Background: a small site transport robot has a flat deck between two side rails. This piece closes the deck at the front and, as a second copy, at the rear.

Datum: middle of its outer face; x across the robot, z up.

- Spans the 580 mm between the side rails. Each rail has two slots, at z = ±20, in which the heads of M8 button screws slide; the screws reach 16 mm past the rail's face.
- Carries bolt-on units by M8 screws: mast brackets at x = ±40, z = 20; a radio holder at x = -183, z = ±20 (these two at the front only); strap anchors at x = ±143, z = -20; damper mounts at x = ±224 to ±273, z = ±20.
- The owner will add and move brackets later.
- Each strap anchor pulls up with 1,000 N.
- Outdoors, wet and muddy.
- 60 a year.

Everything that bolts on sits on two lines 40 mm apart, and the owner wants to move it. A stock 40 × 80 slotted section in 6063-T6 offers exactly those two lines, so no hole is drilled in any face.

The piece is sawn square to 580 mm. Its two cores are tapped M8 at both ends, 20 mm deep for screws that enter 16 mm. The screw heads slide into the rails' slots, and two screws at each end stop the member from twisting.

The anchors bend it most: 1,000 N × (290 - 143) mm = 147 Nm. Counting only the 4 mm skins at top and bottom, about 100 mm² each and 76 mm apart, that is 147,000 / 76 / 100 = 19 MPa. The depth is there for the two slots, and strength comes with it. Black anodising protects it outdoors.

The part in CadQuery (millimetres):

```python
"""End member, drawn from the middle of one sawn end: z runs along the piece (the brief's x, from -290) and y is up (the brief's z)."""

import cadquery as cq

CORE = {2.5: 2.05, 3: 2.5, 4: 3.3, 5: 4.2, 6: 5, 8: 6.8, 10: 8.5}
GRID, SECTION_R, SECTION_WALL = 40, 3, 2
HALF = GRID / 2
SLOT_MOUTH, SLOT_LIP, SLOT_WIDE, SLOT_DEEP, SLOT_WEB = 8.2, 4, 20, 12.5, 1.7
END_TAP = 20
DECK_W = 660
MEMBER_L = DECK_W - 2 * GRID

# A 40 x 80 section; y is the long way.
cells, tap = 2, 8
floor, lip, edge = HALF - SLOT_DEEP, HALF - SLOT_LIP, SLOT_WIDE / 2
side = [(SLOT_MOUTH / 2, HALF + 1), (SLOT_MOUTH / 2, lip), (edge, lip), (edge, edge + SLOT_WEB), (floor - SLOT_WEB, floor)]
slot = cq.Workplane("XY").polyline([(-u, v) for u, v in side] + side[::-1]).close().extrude(MEMBER_L)
void, reach = HALF - edge - 2 * SECTION_WALL, HALF * (cells - 1)
cores = [(0, -reach), (0, reach)]

member = (
    cq.Workplane("XY")
    .rect(GRID, GRID * cells)
    .extrude(MEMBER_L)
    .edges("|Z")
    .fillet(SECTION_R)
)

mouths = [(reach, 0), (-reach, 180)] + [(y, turn) for _, y in cores for turn in (90, 270)]
for y, turn in mouths:
    member = member.cut(slot.rotate((0, 0, 0), (0, 0, 1), turn).translate((0, y, 0)))

member = member.cut(cq.Workplane("XY").pushPoints(cores).circle(CORE[tap] / 2).extrude(MEMBER_L))
member = member.cut(
    cq.Workplane("XY")
    .rarray(GRID - 2 * SECTION_WALL - void, GRID * cells - 2 * SECTION_WALL - void, 2, 2)
    .rect(void, void)
    .extrude(MEMBER_L)
)

waist = edge - SECTION_WALL
quarter = [(HALF - SECTION_WALL, waist), (HALF - SLOT_WEB - waist, waist), (floor - SLOT_WEB, SLOT_DEEP)]
upper = quarter + [(-u, v) for u, v in quarter[::-1]]
member = member.cut(
    cq.Workplane("XY").polyline(upper + [(-u, -v) for u, v in upper]).close().extrude(MEMBER_L)
)

# cores tapped at both ends, with the thread at its major diameter
for z in (0, MEMBER_L - END_TAP):
    member = member.cut(
        cq.Workplane("XY").workplane(offset=z).pushPoints(cores).circle(tap / 2).extrude(END_TAP)
    )

result = member
```
